This gear steers a pallet truck's drive wheel through ±90° and hangs the wheel's carrier from a bearing, under 5.1 kN and a steering torque of 80 N m, 160 at peak; 200 are made a year. From its axis and underside, the pinion (25 teeth, module 2, 20°) stands 150 mm away, and the bearing's underside lies at z 14, its outer ring 165 across with ten M5 screws on a 148 circle, its inner ring 124 across and fixed. The carrier meets z 0 with M8 threads at x ±24 and ±42, y -48, M8 screws from below at x ±28 and ±54, y -86, and 5 mm dowels at x ±58, y -52; a cable mast 50 across passes the middle, held by M4 screws at x ±42, y 0, and a 12 mm stop pin stands at x 105, y 0.

A centre distance of 150 and a pinion of 25 teeth call for 125 teeth. One C45 plate serves as both gear and turntable, which saves a joint in little height. Peak torque puts 160/0.125 = 1,280 N on a tooth; over 16 mm of width that is about 90 MPa at the root.

A recess 165 across and 2 deep centres the bearing's outer ring. Inside a diameter of 134 the face drops 1 mm more, so that the fixed inner ring runs free.

Four M8 heads must lie under the bearing. Their counterbores leave 4.5 mm of plate, and the heads end 0.5 below the face. The other four M8 screws come from below into threads. The 66 mm bore passes the mast.

The blank is a laser-cut ring, turned first, then hobbed while held on its bore and face, so the teeth run true to them. The holes are drilled in a jig; those for the two dowels and the stop pin are drilled undersize and reamed, as the pin is held by its press fit alone.

CAD program (build123d, mm):

```python
"""Steering gear."""

import math
from build123d import *

DOWEL_FIT = 0.02
CARRIER = (38, 58)
CARRIER_SCREW_X = (-42, -24, 24, 42)
CARRIER_DOWEL_X = (-58, 58)
CARRIER_MID = sum(CARRIER) / 2
FOOT_SCREW_AT = 86
FOOT_SCREW_X = (-54, -28, 28, 54)
MODULE = 2
GEAR_TEETH = 125
BACKLASH = 0.1
GEAR_T = 16
GEAR_BORE = 66
REGISTER = 2
SLEW_D = 165
SLEW_PITCH = 124
SLEW_OUTER_PCD = 148
SLEW_HOLES = 10
STOP_R = 105
STOP_PIN_D = 12
MAST_SCREWS = [(-42, 0), (42, 0)]


def turned(*corners):
    """A round piece about Z, from corners (diameter, z) or (diameter, z, chamfer)."""
    points = [Vector(c[0] / 2, c[1]) for c in corners]
    outline = []
    for k, (point, corner) in enumerate(zip(points, corners)):
        ways = [(points[j % len(points)] - point).normalized() for j in (k - 1, k + 1)]
        outline += [point + way * corner[2] for way in ways] if len(corner) > 2 else [point]
    with BuildPart(mode=Mode.PRIVATE) as part:
        with BuildSketch(Plane.XZ):
            with BuildLine():
                Polyline(*outline, close=True)
            make_face()
        revolve(axis=Axis.Z)
    return part.part


def circle_of(diameter, count, start=0):
    return [(diameter / 2 * math.cos(a), diameter / 2 * math.sin(a)) for a in (math.radians(start + 360 * k / count) for k in range(count))]


def drilled(places, diameter, depth):
    """Cutters for holes that go down the Z of each place."""
    return [place * Solid.make_cylinder(diameter / 2, depth, Plane.XY.offset(-depth)) for place in places]


def on_plane(plane, points):
    return [plane.location * Pos(*point) for point in points]


def gear_outline(teeth):
    """Involute teeth of 20 degrees, a tooth on +X."""
    pitch = MODULE * teeth / 2
    base, root, tip = pitch * math.cos(math.radians(20)), pitch - 1.25 * MODULE, pitch + MODULE
    involute = lambda r: math.tan(math.acos(min(base / r, 1))) - math.acos(min(base / r, 1))
    half = lambda r: (math.pi * MODULE / 2 - BACKLASH) / (2 * pitch) + involute(pitch) - involute(r)
    at = lambda r, a: Vector(r * math.cos(a), r * math.sin(a))
    start, step, edges = max(base, root), 2 * math.pi / teeth, []
    for a in (k * step for k in range(teeth)):
        flank = (start, (start + tip) / 2, tip)
        for side in (-1, 1):
            edges.append(Edge.make_three_point_arc(*[at(r, a + side * half(r)) for r in flank]))
            if start > root:
                edges.append(Edge.make_line(at(root, a + side * half(start)), at(start, a + side * half(start))))
        edges.append(Edge.make_three_point_arc(at(tip, a - half(tip)), at(tip, a), at(tip, a + half(tip))))
        edges.append(Edge.make_three_point_arc(at(root, a + half(start)), at(root, a + step / 2), at(root, a + step - half(start))))
    face = Face(Wire(edges))
    return face if face.normal_at().Z > 0 else -face


def gear_blank():
    seat, outside = GEAR_T - REGISTER, MODULE * (GEAR_TEETH + 2)
    return turned((GEAR_BORE, 0, 2), (outside, 0), (outside, GEAR_T), (SLEW_D, GEAR_T, 0.5), (SLEW_D, seat), (SLEW_PITCH + 10, seat), (SLEW_PITCH + 10, seat - 1), (GEAR_BORE, seat - 1, 1))


CARRIER_SCREW_SEAT = 4.5

with BuildPart() as gear:
    add(gear_blank())
    extrude(Pos(0, 0, -1) * gear_outline(GEAR_TEETH), amount=GEAR_T + 2, mode=Mode.INTERSECT)
    top = Plane.XY.offset(GEAR_T)
    add(drilled(on_plane(top, circle_of(SLEW_OUTER_PCD, SLEW_HOLES)), 5, GEAR_T), mode=Mode.SUBTRACT)
    add(drilled(on_plane(top, [(x, -FOOT_SCREW_AT) for x in FOOT_SCREW_X]), 8, GEAR_T) + drilled(on_plane(top, MAST_SCREWS), 4, GEAR_T), mode=Mode.SUBTRACT)
    add(drilled(on_plane(top, [(STOP_R, 0)]), STOP_PIN_D - DOWEL_FIT, GEAR_T), mode=Mode.SUBTRACT)
    add(drilled(on_plane(top, [(x, -CARRIER_MID - 4) for x in CARRIER_DOWEL_X]), 5 + DOWEL_FIT, GEAR_T), mode=Mode.SUBTRACT)
    with Locations(*[(x, -CARRIER_MID, GEAR_T) for x in CARRIER_SCREW_X]):
        CounterBoreHole(4.5, 7, GEAR_T - CARRIER_SCREW_SEAT)

result = gear.part
```
